- The part that fingers turn to fasten a cable plug to a radio, without tools.
- Sits on a steel shank, 2.43 mm in diameter, with a knurled head 4.0 mm across and 2.5 mm long.
- Datum: the knob's seat on the plug. The knurled head lies 8.2 to 10.7 mm behind it.
- The seat is the floor of a round pocket, 6.0 mm across, in a soft plug body. Beside the pocket the body's back rises to about 1.5 mm above the seat.
- The screw's axis is 3.85 mm from the plug's side. The knob must not stick out past that side, because other plugs sit close by.
- It must turn and push the shank without slipping.
- -10 to +60 °C; two per plug, 40,000 a year.

With only 3.85 mm from the axis to the plug's side, the knob can be little over 7 mm wide. I make it 7.1 mm, which leaves 0.3 mm inside the side and 1.55 mm of plastic round the 4 mm steel head.

It is ABS, moulded straight onto the shank. The melt fills the knurl, which carries the torque, and closes round both ends of the head, which holds it lengthwise. Another 2.7 mm covers the head's rear end.

A neck 5.6 mm across and 2.2 mm long fits the 6.0 mm pocket and sits on its floor. The wide part therefore starts above the body's rising back and does not rub on it when turned. Including the neck the knob is 13.4 mm long, of which 11.2 mm is there to grip. The rear edge is rounded by 0.7 mm. The mould parts along the axis, so the shank can lie in it as an insert.

The part in CadQuery (millimetres):

```python
"""Thumbscrew knob. Z runs rearward along the screw's axis; the knob's seat on the plug, the brief's datum, is at Z = 19.8 (SEAT_Y)."""

import cadquery as cq

SHANK_D = 2.43
KNURL_D, KNURL_L, KNURL_END = 4, 2.5, 30.5
SEAT_Y = 19.8
KNOB_D, KNOB_Y, KNOB_END, KNOB_NECK = 7.1, 22, 33.2, 5.6

knurl = (
    cq.Workplane("XY", origin=(0, 0, KNURL_END - KNURL_L))
    .circle(KNURL_D / 2)
    .extrude(KNURL_L)
    .edges("%CIRCLE")
    .fillet(0.3)
)

result = (
    cq.Workplane("XY", origin=(0, 0, KNOB_Y))
    .circle(KNOB_D / 2)
    .extrude(KNOB_END - KNOB_Y)
    .faces(">Z")
    .edges()
    .fillet(0.7)
    .faces("<Z")
    .workplane()
    .circle(KNOB_NECK / 2)
    .extrude(KNOB_Y - SEAT_Y)
    .faces("<Z")
    .workplane()
    .hole(SHANK_D, KNURL_END - SEAT_Y)
    .cut(knurl)
)
```
